Behind a motor's rear bearing, one part must carry an encoder's lamp and circuit board and keep dust off its glass disc. From the bracket's rear face (z = 0), the bracket offers a 21 mm bore, a 1.6 mm hole 2 mm deep at radius 14.5 and 135°, and M2 threads at x = ±20.5. The disc, 32 mm across, turns at z = 6.4 to 7.4 on a 14 mm hub. The board's underside lies at z = 9; it has a 9 mm hole for the hub's 7.8 mm neck, holes over the threads and two of 1.6 mm at radius 18.05 and ±45°, and must shift 0.25 mm each way for setting. The lamp is a 4.7 mm can with a 5.4 mm flange, its lens tip 3.7 mm above the flange's seat, and shines at radius 13.5, 225°. Its two leads, 2.54 mm apart, rise to the board at radius 20.8. The bracket nears 100 °C. Room ends at radius 24; 100,000 a year.

So many locating features in one piece call for a moulding, and glass-filled PBT keeps its shape near 100 °C.

A 20.8 mm spigot centres it in the bracket's bore, and a 1.4 mm pin sets its angle. A 1.5 mm wall, 17.3 mm in inner radius at the top, surrounds the disc with 1.3 mm to spare and rises to the board at 9 mm, which closes the cup above, but for a gap of 0.6 mm round the hub's neck.

Two bosses with 2.2 mm holes let long M2 screws clamp board and holder to the bracket together. Two 1.1 mm pegs enter the board's 1.6 mm holes and allow just the 0.25 mm of shift.

The lamp goes in from below. Its flange stops 1.8 mm up, so the lens ends 0.9 mm under the disc. A channel 1.2 mm high leads its wires out under the wall, and they rise outside the cup. Every hole and post lies along the draw. The channel is open below, so the mould needs no side action.

The model, in build123d:

```python
"""Encoder holder. Floor, dust ring and emitter seat in one; its spigot and pin locate it in the rear bracket."""

import math
from build123d import *

ON_BASE = (Align.CENTER, Align.CENTER, Align.MIN)


def polar(r, degrees):
    return r * math.cos(math.radians(degrees)), r * math.sin(math.radians(degrees))


def lean(height, degrees):
    return height * math.tan(math.radians(degrees))


FLANGE_T = 6.5
FRAME_L = 88
REAR_T = 4.5
FRAME_END = FLANGE_T + FRAME_L
COVER_Z = FRAME_END + REAR_T
REAR_PILOT_H = 2
REAR_HOLE_D = 21
ENCODER_Z = COVER_Z + REAR_PILOT_H
MOULDED_PLAY = 0.2  # across the spigot in its bore, and across the lamp in its seat
TRACK_R, TRACK_ANGLE = 13.5, 225
BOARD_Z = 110
HOLDER_HOLE = 2.2
HOLDER_H, HOLDER_WALL, HOLDER_RING_R, HOLDER_BOSS_D, HOLDER_SPIGOT_L = BOARD_Z - ENCODER_Z, 1.5, 17.3, 4.8, 1.5
BOARD_SCREW_R = 20.5
BOARD_SCREWS = [(BOARD_SCREW_R, 0), (-BOARD_SCREW_R, 0)]
BOARD_PEG_D = 1.1
BOARD_PEGS = [polar(HOLDER_RING_R + HOLDER_WALL / 2, a) for a in (45, 315)]
CLOCK_PIN = polar(14.5, 135)
CLOCK_PIN_D = 1.4
EMITTER_D = 4.7
EMITTER_FLANGE_D = 5.4
EMITTER_SEAT_Z = 1.8
EMITTER_LEAD_R = 20.8
EMITTER_PITCH = 2.54
EMITTER_SEAT_H, CHANNEL_H = 5, 1.2
DRAFT = 1


def turned(points):
    """A half section in the XZ plane from (radius, z) corners; a third number rounds that corner."""
    with BuildSketch() as half:
        Polygon(*[p[:2] for p in points], align=None)
        for r, z, radius in (p for p in points if len(p) > 2):
            fillet(half.vertices().sort_by_distance((r, z, 0))[0], radius)
    return Plane.XZ * half.sketch


def emitter_channel():
    with BuildPart() as channel:
        with Locations(Rot(0, 0, TRACK_ANGLE) * Pos(TRACK_R, 0)):
            Box(EMITTER_LEAD_R - TRACK_R, EMITTER_PITCH + 1.2, CHANNEL_H, align=(Align.MIN, Align.CENTER, Align.MIN))
    return channel.part


ring_r, spigot_r, taper = HOLDER_RING_R + HOLDER_WALL, (REAR_HOLE_D - MOULDED_PLAY) / 2, lean(HOLDER_H, DRAFT)
track = Rot(0, 0, TRACK_ANGLE) * Pos(TRACK_R, 0)
with BuildPart() as holder:
    revolve(turned([
        (spigot_r - HOLDER_WALL, -HOLDER_SPIGOT_L), (spigot_r - 0.3, -HOLDER_SPIGOT_L), (spigot_r, 0.3 - HOLDER_SPIGOT_L), (spigot_r, 0), (ring_r + taper, 0),
        (ring_r, HOLDER_H), (HOLDER_RING_R, HOLDER_H), (HOLDER_RING_R - taper, HOLDER_WALL, 0.6), (spigot_r - HOLDER_WALL + 0.1, HOLDER_WALL)]), Axis.Z)
    with BuildSketch():
        with Locations(*BOARD_SCREWS):
            Circle(HOLDER_BOSS_D / 2 + taper)
    extrude(amount=HOLDER_H, taper=DRAFT)
    with BuildSketch():
        with Locations(track):
            Circle(4)
            Rectangle(ring_r - TRACK_R - 1.5, 6.4, align=(Align.MIN, Align.CENTER))
    extrude(amount=EMITTER_SEAT_H, taper=DRAFT)
    with Locations(*[(x, y, HOLDER_H) for x, y in BOARD_PEGS]):
        Cylinder(BOARD_PEG_D / 2, 1, align=ON_BASE)
    with Locations((*CLOCK_PIN, -HOLDER_SPIGOT_L)):
        Cylinder(CLOCK_PIN_D / 2, HOLDER_SPIGOT_L, align=ON_BASE)
    with Locations(*BOARD_SCREWS):
        Cone(HOLDER_HOLE / 2 + taper, HOLDER_HOLE / 2, HOLDER_H, align=ON_BASE, mode=Mode.SUBTRACT)
    # the emitter goes in from below, and its leads run out through a channel
    with Locations(track):
        Cylinder((EMITTER_D + MOULDED_PLAY) / 2, EMITTER_SEAT_H, align=ON_BASE, mode=Mode.SUBTRACT)
        Cylinder((EMITTER_FLANGE_D + MOULDED_PLAY) / 2, EMITTER_SEAT_Z, align=ON_BASE, mode=Mode.SUBTRACT)
    add(emitter_channel(), mode=Mode.SUBTRACT)

result = holder.part
```
